This shaft joins motor, gear and brake in a robot's shoulder and base: 8,000 a year, 2020 rpm, 4.1 N m from the motor, up to 5.5 N m from the brake. A separate 12 mm cable tube runs through it. Keep it light.

Seats along z, in mm:
- −79 to −75: seal lip, 35 diameter
- −74 to −59: gear's wave generator, 35 bore, pressed on from the front
- −38.5 to −34.5: seal lip, 40 diameter
- −33 to −26: ball bearing, 40 bore, with a 1 mm snap ring in front
- −21.5 to 5.5: rotor, 51 bore, bonded
- 11 to 18: second 40 bearing
- 21.9 to 29.3: brake pack, 35 bore. Its two washers, from z = 23, have flats 33.5 apart and must turn with the shaft. A 1 mm snap ring at 28.3 closes it.
- 30: shim under an encoder ring of 34 bore. The shaft must end below 33.4.

Torque hardly matters here: 5.5 N m gives about 2 MPa at the brake's flats. Fits, wear and weight decide the shape. The shaft is turned from quenched and tempered 42CrMo4 tube, and its bearing seats and seal lands are ground. The tube's own 30 HRC or so is too soft for the seal lands: the 40 mm lip rubs at 4.2 m/s and needs 55, and the 35 mm lip at 3.7 m/s needs 45. Both lands are therefore induction hardened about 1 mm deep before they are ground, so that the finished lands have at least 55 HRC at their surface. The front land's wall is only 2.5 mm thick and may harden right through; that does no harm, as no torque passes there.

The bore is 30 mm. A 14 mm bore would clear the cable tube too, but would weigh about 0.5 kg more. The thinnest wall, at the brake's flats, is 1.7 mm.

Diameters step down from a collar at z = 5.5 toward both ends, so every part slides on from its own side. The front seal's land is 34.96 mm, so the wave generator passes it freely before it presses onto 35.06 mm. The bearing seats are 40.01 mm. The collar stops the rotor. Two flats 33.4 mm apart turn the brake's washers. The shaft ends at z = 32.7, under the encoder ring's roof.

CAD program (CadQuery, mm):

```python
"""Large motor shaft."""

import cadquery as cq

LEAD_IN = 0.5
BOND = 0.03
BEARING_WIDTH = 7
SEAL_WIDTH = 4
SHIELD_DEPTH = 7
STAR_THICKNESS = 2
PIN_COLLAR = 2.5
LOWER_POST = 15
CLIP = 1
CLIP_GROOVE = 1.1
CLIP_DEPTH = 0.5
SPRING_CONE = 0.35
LINING, DRIVE_WASHER, DRIVE_FLAT, CLUTCH_SHIM = 0.5, 1, 0.8, 0.3  # the star's slip clutch; DRIVE_FLAT: depth of the shaft's two flats
CHIP = 0.9
AIR_GAP = 0.4
CODE_RING = 4.2
CODE_RING_SEAT = 2.7
CODE_SHIM = 0.5

out = 81  # to the output's band
gear = (32, 71, 42, 40.6, 55, 16)  # size, outer radius, length, pitch radius, circular spline's radius and width
motor = (50, 23, 5.5, 37, 25.5, 2.2)  # radius, stack, end winding, gap radius, rotor bore radius, bare rim
journal, nose, bore = 20, 17.5, 15  # radii: bearing seats, ends, bore
press = 0.032  # of the wave generator, on the radius: twice the IT6 of shaft and bore
slip_spring = (0.8, 1.7, 340)  # thickness, free height, newtons

# heights along the joint's axis
face = -out
spline = face + 6
bearing = spline + gear[2]
stack = bearing + SHIELD_DEPTH + 1 + motor[2]
bulkhead = stack + motor[1] + motor[2] + 2
deck = bulkhead + 10
star = deck + PIN_COLLAR + 1
linings = (star - LINING, star + STAR_THICKNESS)
washers = (linings[0] - DRIVE_WASHER, linings[1] + LINING)
spring_seat = washers[0] - slip_spring[0] - SPRING_CONE
flats = washers[0] - SPRING_CONE
board = deck + LOWER_POST
code_ring = board - CHIP - AIR_GAP - CODE_RING
code_shim = code_ring - CODE_SHIM
clip = washers[1] + DRIVE_WASHER + CLUTCH_SHIM


def section(corners):
    """A half section through corners (r, z); a third number, which is negative, chamfers the corner."""
    points = []
    for i, (r, z, *size) in enumerate(corners):
        corner = cq.Vector(r, z)
        if not size:
            points.append(corner)
            continue
        for neighbour in (corners[i - 1], corners[(i + 1) % len(corners)]):
            along = (cq.Vector(*neighbour[:2]) - corner).normalized()
            points.append(corner - along * size[0])
    return cq.Workplane("XZ").polyline([(p.x, p.y) for p in points]).close()


def motor_shaft_profile(stock=0):
    """With `stock` on the seats and seal lands, which are ground; the lands are induction hardened first, to at least 55 HRC when finished."""
    seat, land, fit = journal + 0.005 + stock, nose - 0.02 + stock, nose + press + stock  # bearing seats k5; the wave generator clears the seal's land
    shoulder, rotor, tail, end = journal + 1.7, motor[4] - BOND, nose - 0.05, nose - 0.5 - BOND
    front, cam, collar = spline - SEAL_WIDTH, spline + gear[5], stack + motor[1] + 2
    groove = lambda r, floor, z: [(r, z - CLIP_GROOVE), (floor - CLIP_DEPTH, z - CLIP_GROOVE), (floor - CLIP_DEPTH, z), (r, z)]
    return [(bore, front), (land, front, -0.4), (land, spline), (fit, spline + 1), (fit, cam), (seat, cam, -0.4), *groove(seat, journal, bearing), (seat, bearing + BEARING_WIDTH),
            (shoulder, bearing + BEARING_WIDTH), (shoulder, stack - 2.5), (rotor, stack - 2.5, -LEAD_IN), (rotor, collar), (rotor + 1, collar), (rotor + 1, collar + 2), (shoulder, collar + 2),
            (shoulder, bulkhead), (seat, bulkhead), (seat, spring_seat, -0.3), (tail, spring_seat), *groove(tail, nose, clip + CLIP),
            (tail, code_shim), (end, code_shim), (end, code_shim + CODE_RING_SEAT, -0.3), (bore, code_shim + CODE_RING_SEAT)]


shaft = section(motor_shaft_profile()).revolve(360, (0, 0), (0, 1))
drive_flats = (
    cq.Workplane("XY", origin=(0, 0, flats))
    .rarray(2 * nose, 1, 2, 1)
    .rect(2 * DRIVE_FLAT, 2 * nose)
    .extrude(LOWER_POST)
)

result = shaft.cut(drive_flats)
```
